- Holds the emergency stop of a hired generator set in its outer wall. Anyone outside must be able to hit the button, but a load or a shoulder brushing along the wall must not.
- The wall is upright, of 2 mm steel. It has a round opening of 89 mm, with four M5 threads round it in a square of 82 mm.
- The switch is a standard 22 mm device, held by a ring nut from behind. Its head is 40 mm across and stands 34 mm above its seat. It travels 6 mm and is twisted to release.
- Pressing takes about 25 N, an estimate to be tested.
- Outdoors all year: rain must not collect round the button.
- 120 a year.

The button has to be sunk into the wall and still be easy to reach, which calls for a cup with a rim. For 120 a year a mould would hardly repay itself, so it is sintered from PA12 powder and dyed black. Black all over would be wrong, though: the cup is the background of a red emergency stop, and ISO 13850 asks for yellow there, so that the button is found at once. The inside of the cup, floor and sides, is therefore painted yellow before the shroud is fitted, with two-pack polyurethane, which stands the sun, over a primer for polyamide. The rim is masked and the switch's hole plugged meanwhile.

The cup's floor is 42 mm behind the wall's face. The button, 34 mm high, therefore ends 8 mm below the wall and 12 mm below the 4 mm rim, clear of loads that slide past. The mouth is 84 mm wide; fingers have about 19 mm beside the head.

Inside, the cup narrows to 72 mm at the floor. On an upright wall its lower side thus slopes outward, and rain runs out.

The floor is 3 mm thick with a 22.5 mm hole for the switch. Outside, the cup is 88 mm across, to enter the 89 mm opening. The rim, about 113 mm across, covers the cut edge and has four 5.5 mm screw holes.

CAD program (CadQuery, mm):

```python
"""Stop shroud."""

import math
import cadquery as cq

STOP_CUP_D = 88
STOP_DEPTH = 42
STOP_PITCH = 82
RIM_T = 4


def polar(r, angle):
    return r * math.cos(math.radians(angle)), r * math.sin(math.radians(angle))


def turned(profile, fillet):
    """Revolves corners (radius, z) about z and rounds the bottom edge."""
    return (
        cq.Workplane("XZ")
        .polyline(profile)
        .close()
        .revolve(360, (0, 0, 0), (0, 1, 0))
        .faces("<Z")
        .edges()
        .fillet(fillet)
    )


r = STOP_CUP_D / 2

# Rim with rounded corners and bowed sides
rim = (
    cq.Workplane("XY")
    .polyline([polar(73 if k % 2 else 58, 45 * k) for k in range(8)])
    .close()
    .extrude(RIM_T)
    .edges("|Z")
    .filter(lambda e: abs(e.Center().x) > 1 and abs(e.Center().y) > 1)
    .fillet(14)
    .edges("|Z and (>X or <X or >Y or <Y)")
    .fillet(200)
)

cup = turned([(0, 0), (r, 0), (r - 5, -STOP_DEPTH - 3), (0, -STOP_DEPTH - 3)], 6)
# The cavity's floor and sides are painted yellow
cavity = turned([(0, RIM_T), (r - 2, RIM_T), (r - 8, -STOP_DEPTH), (0, -STOP_DEPTH)], 4)

shroud = rim.union(cup).cut(cavity)
shroud = shroud.cut(
    cq.Workplane("XY", origin=(0, 0, -STOP_DEPTH - 3)).circle(22.5 / 2).extrude(STOP_DEPTH + 3)
)  # 22 mm hole
shroud = shroud.cut(
    cq.Workplane("XY").rarray(STOP_PITCH, STOP_PITCH, 2, 2).circle(5.5 / 2).extrude(RIM_T)
)

result = shroud
```
